- Glued under the arched metal plate of a hand exoskeleton, it cushions the back of the hand.
- Datum: the arch's axis. Angles run from the crown, positive toward the thumb; y runs from the knuckles to the wrist.
- Plate: inner radius 68 mm, ±41°, y 15 to 98. Ahead of y 45 it stops at -37°. A bay for the wrist, ±28°, is open from y 77 rearward.
- Two 20 mm straps pass through 21 mm long slots at ±36.3°, y 84, and at 36.3° and -32.3°, y 30. They must run freely.
- Screw heads, 4.5 mm across, are reached from below and shift along y: 25° (22–30), 33° (53–61), 8° (20–26), 24° (68–74), -8° (23–26), -24° (71–74), -25° (26–31), -33° (57–62).
- Presses on the hand with up to 55 N near the rear; sweat.
- 10 a year.

The pad has to spread load over the hand without blocking straps or screws. It is cut from 3 mm foam sheet and curved to the plate, so it needs no mould. Over the 20 mm ahead of the wrist bay, ignoring the openings, 55 N comes to about 30 kPa, which a bare metal edge would concentrate. Behind that only an ear each side of the wrist is left, about 420 mm² in all. If the ears took the whole load it would be about 130 kPa, so the pad must be fitted to bear ahead of the bay.

Its outline follows the plate, except round the wrist bay. There it stands 1.5 mm proud, so that a raised wrist meets foam before metal.

Eight slots 5.5 mm wide let the 4.5 mm heads and a driver through. Each is 5.3 mm longer than its screw's travel, so the modules can be reset with the pad in place. The heads also sit within the foam's thickness, off the skin.

At the four strap slots the pad is notched out to its edge over 21 mm, starting just inside the slot. The strap can then turn round the plate without rubbing on foam.

CAD program (build123d, mm):

```python
"""Hand pad. Covers the plate to its edges, but for the straps. The arch's axis runs along y at x = 0, z = 4."""

from math import copysign, cos, degrees, radians, sin, sqrt
from build123d import *

PITCH = 20.5
ROWS = {
    "inner": dict(knuckle=(PITCH / 2, 0, 60), servo_z=103.2, pushrod=42, offset=0, sleeve=9, foot=23, bracket_angle=8, cradle_angle=24, ahead=7),
    "outer": dict(knuckle=(3 * PITCH / 2, 2, 54), servo_z=98, pushrod=18, offset=2.7, sleeve=13, foot=16, bracket_angle=25, cradle_angle=33, ahead=0),
}
FINGERS = {
    "index": ("outer", 1, 22, 10, "wide"),
    "middle": ("inner", 1, 4.5, 3.5, "wide"),
    "ring": ("inner", -1, 7.5, 3, "wide"),
    "little": ("outer", -1, 41, 3, "narrow"),
}
SETTINGS = {"index": (-6, 2), "middle": (-6, 0), "ring": (-3, 0), "little": (-2, 3)}
BASE_ANGLE = 50
OA = 38
AB = 23
BRACKET_SCREW = 26
ARCH_R, CROWN, PLATE_T, PLATE_ANGLE, PLATE_Y, PLATE_CORNER = 70, 74, 2, 41, (15, 98), 4
ARCH_Z = CROWN - ARCH_R
WRIST_BAY, BAY_CORNER, PAD_LIP = (28, 77), 10, 1.5  # half angle and y at which the plate ends, but for an ear each side of the wrist; the pad stands proud there
PLATE_STEP, PLATE_STEP_Y = 4, 45  # beside the little finger the plate is so many degrees narrower
SLOT_ANGLE = 36.3
SLOT_L = 21
SLOT_CORNER = 0.8
PAD_T, PAD_HOLE, PAD_NOTCH = 3, 5.5, 2  # the notches begin so many degrees inside the middles of the straps' slots
STRAPS = {  # where each lies, the height and corner radius of its belly, and how its ends lean in on the thumb's side and the other
    "palm": (30, 31, 12, (-2, 5)),
    "wrist": (84, 27, 24, (3, 3)),
}
SINK_HOLE = 2.2


def polar(length, lean):
    """(y, z) of a link of that length that leans forward from upright."""
    return (-length * sin(radians(lean)), length * cos(radians(lean)))


def on_base_line(length):
    return polar(length, BASE_ANGLE - 90)


def arc_outline(inner, outer, half_angle):
    """A sector of a ring, symmetric about the sketch's second axis."""
    at = lambda r, a: (r * sin(radians(a)), r * cos(radians(a)))
    with BuildSketch() as outline:
        with BuildLine():
            for r in (inner, outer):
                ThreePointArc(at(r, -half_angle), at(r, 0), at(r, half_angle))
            for a in (-half_angle, half_angle):
                Line(at(inner, a), at(outer, a))
        make_face()
    return outline.sketch


def on_arch(angle, y, radius=ARCH_R):
    """A place on the base plate, z outward."""
    return Pos(0, y, ARCH_Z) * Rot(0, angle, 0) * Pos(0, 0, radius)


def servo_axis(row):
    """(y, z) of a finger servo's axis, from which the rear screw of its module is placed."""
    sizes = ROWS[row]
    y, z = (a + b for a, b in zip(sizes["knuckle"][1:], on_base_line(OA + AB)))
    return y + sqrt(sizes["pushrod"] ** 2 - (z - sizes["servo_z"]) ** 2), sizes["servo_z"]


def module_screws(row, side):
    """(angle, y) of the screws under the bracket and under the cradle."""
    return [(side * ROWS[row]["bracket_angle"], ROWS[row]["knuckle"][1] + BRACKET_SCREW), (side * ROWS[row]["cradle_angle"], servo_axis(row)[0] - ROWS[row]["ahead"])]


def setting_slot(name, at, width, length):
    """(angle, y, width, length) of the slot in which something of that size runs through a finger's setting."""
    ahead, behind = SETTINGS[name]
    return at[0], at[1] + (ahead + behind) / 2, width, length + behind - ahead


def plate_step(side, y):
    return PLATE_STEP if side < 0 and y < PLATE_STEP_Y else 0


SCREW_SLOTS = [setting_slot(name, at, SINK_HOLE, 2) for name, (row, side, *_) in FINGERS.items() for at in module_screws(row, side)]
PAD_SLOTS = [(angle, y, PAD_HOLE, length - width + PAD_HOLE) for angle, y, width, length in SCREW_SLOTS]  # a driver reaches the modules' screws through the pad
PLATE_SLOTS = [(side * (SLOT_ANGLE - plate_step(side, y)), y) for side in (-1, 1) for y, *_ in STRAPS.values()]
PAD_NOTCHES = [(angle + copysign(PLATE_STEP, angle), PLATE_STEP + PAD_NOTCH, y - SLOT_L / 2, y + SLOT_L / 2) for angle, y in PLATE_SLOTS]


def make_arched_sheet(outer, thickness, half_angle, y0, y1, radius):
    with BuildPart() as sheet:
        extrude(Pos(0, y0, ARCH_Z) * (Plane.XZ * arc_outline(outer - thickness, outer, half_angle)), amount=y1 - y0, dir=(0, 1, 0))
        fillet(sheet.edges().filter_by(lambda e: abs(e.length - thickness) < 0.01), radius)
    return sheet.part


def on_sector(middle, half_angle, y0, y1, outer, thickness, radius):
    """A piece of arched sheet whose middle lies at that angle."""
    return on_arch(middle, 0, 0) * Pos(0, 0, -ARCH_Z) * make_arched_sheet(outer, thickness, half_angle, y0, y1, radius)


def wrist_bay(lip):
    """Half angle and y of the bay for the wrist, in a sheet that stands so proud of the plate."""
    return WRIST_BAY[0] - degrees(lip / ARCH_R), WRIST_BAY[1] + lip


def stepped_sheet(outer, thickness, lip=0):
    """The outline of plate and pad."""
    half_angle, y = wrist_bay(lip)
    with BuildPart() as sheet:
        add(make_arched_sheet(outer, thickness, PLATE_ANGLE, PLATE_STEP_Y, PLATE_Y[1], PLATE_CORNER))
        add(on_sector(PLATE_STEP / 2, PLATE_ANGLE - PLATE_STEP / 2, PLATE_Y[0], PLATE_STEP_Y + 3 * PLATE_CORNER, outer, thickness, PLATE_CORNER))
        add(on_sector(0, half_angle, y, PLATE_Y[1] + 2 * BAY_CORNER, outer + 1, thickness + 2, BAY_CORNER), mode=Mode.SUBTRACT)
        tips = sheet.edges().filter_by(GeomType.LINE).filter_by_position(Axis.Y, PLATE_Y[1] - 0.01, PLATE_Y[1] + 0.01)
        fillet(tips.sort_by(Axis.Z)[-2:], PLATE_CORNER)
    return sheet.part


with BuildPart() as pad:
    add(stepped_sheet(ARCH_R - PLATE_T, PAD_T, PAD_LIP))
    add([on_sector(*notch, ARCH_R, PAD_T + 2 * PLATE_T, SLOT_CORNER) for notch in PAD_NOTCHES], mode=Mode.SUBTRACT)
    for angle, y, width, length in PAD_SLOTS:
        with BuildSketch(Plane(on_arch(angle, y))):
            SlotOverall(length, width, rotation=90)
    extrude(amount=-PLATE_T - 2 * PAD_T, mode=Mode.SUBTRACT)

result = pad.part
```
